A servo motor's optical sensor works across a 0.3 mm gap, so its rear bearing must not creep lengthwise. Design the piece that locks the bearing's outer ring into the bracket from the front.

Datum: shaft axis and the ring's front face. The outer ring is 37 mm across and its flat face reaches in to 31; the inner ring, 20 across, turns. The bracket's hub lies 0.15 mm behind the ring's face. Three M3 screws come through the bracket from behind at radius 24, at 30°, 150° and 270°, tightened to 0.5 Nm; their tips reach 3 mm past the datum. At the same angles the bracket has lugs from radius 28 outward, 2.2 high, 3 wide at the top and 3.2 at the root.

The shaft may pull forward with 147 N. Power leads 1.5 mm thick circle outside radius 32; three of them then turn forward to the wiring board at radius 31.2. Soldered joints begin 4.4 mm ahead of the datum. 30,000 a year, dry, up to 95 °C.

A flat ring does this job, so I stamp it from 3 mm C45, then drill and tap it: a punch for 2.5 mm holes would not last in steel this thick. The screws' reach gives the thickness: 3 mm of steel takes their full thread, and no nuts are needed where nobody can hold them.

The ring is 60 mm across, which keeps it 2 mm inside the leads' loop, but only 0.45 mm from the three that turn forward past its rim, so the rim must be deburred. It ends 1.4 mm short of the soldered joints. Its 30 mm hole covers the whole flat face of the bearing's outer ring and stays 5 mm clear of the inner one.

Three notches, 4 mm wide and cut to radius 27.85, leave 0.15 mm play at the lugs' faces and 0.09 mm at their corners. Notches 3.5 mm wide wouldn't drop home: their 0.5 mm corner radius would overlap the lugs' corners by 0.03 mm near the root, and a sharper corner would soon chip the die in steel this thick. The threads can lie 0.16 mm to one side, which the screws' chamfered tips take up. The notches centre the plate and bring its threads over the screws without a search.

Each screw pulls about 0.5 / (0.2 × 0.003) = 830 N, 2.5 kN for the three, against 147 N of shaft pull. Since the hub lies lower than the ring, that force goes into the bearing.

CAD program (CadQuery, mm):

```python
"""Bearing retainer."""

import math
import cadquery as cq

INNER_SCREW_R = 24
RETAINER_AT = 30
RETAINER_D, RETAINER_ID, RETAINER_T = 60, 30, 3
NEST_R, NEST_PLAY = 28, 0.15  # three lugs, turned to this radius, centre the retainer and clock it by its notches
LUG_W = 3
NOTCH_W = 4  # at 3.5 the notches' rounded corners would foul the lugs


def polar(radius, angle):
    return radius * math.cos(math.radians(angle)), radius * math.sin(math.radians(angle))


def three(radius, first):
    return [polar(radius, first + 120 * k) for k in range(3)]


RETAINER_SCREWS = three(INNER_SCREW_R, RETAINER_AT)

notches = (
    cq.Workplane("XY")
    .polarArray(NEST_R - NEST_PLAY + LUG_W, RETAINER_AT, 360, 3)
    .rect(2 * LUG_W, NOTCH_W)
    .extrude(RETAINER_T)
    .edges("|Z")
    .fillet(0.5)
)

retainer = (
    cq.Workplane("XY")
    .circle(RETAINER_D / 2)
    .circle(RETAINER_ID / 2)
    .extrude(RETAINER_T)
    .cut(notches)
    .faces(">Z")
    .workplane(origin=(0, 0, RETAINER_T))
    .pushPoints(RETAINER_SCREWS)
    .hole(3)  # M3
)

result = retainer
```
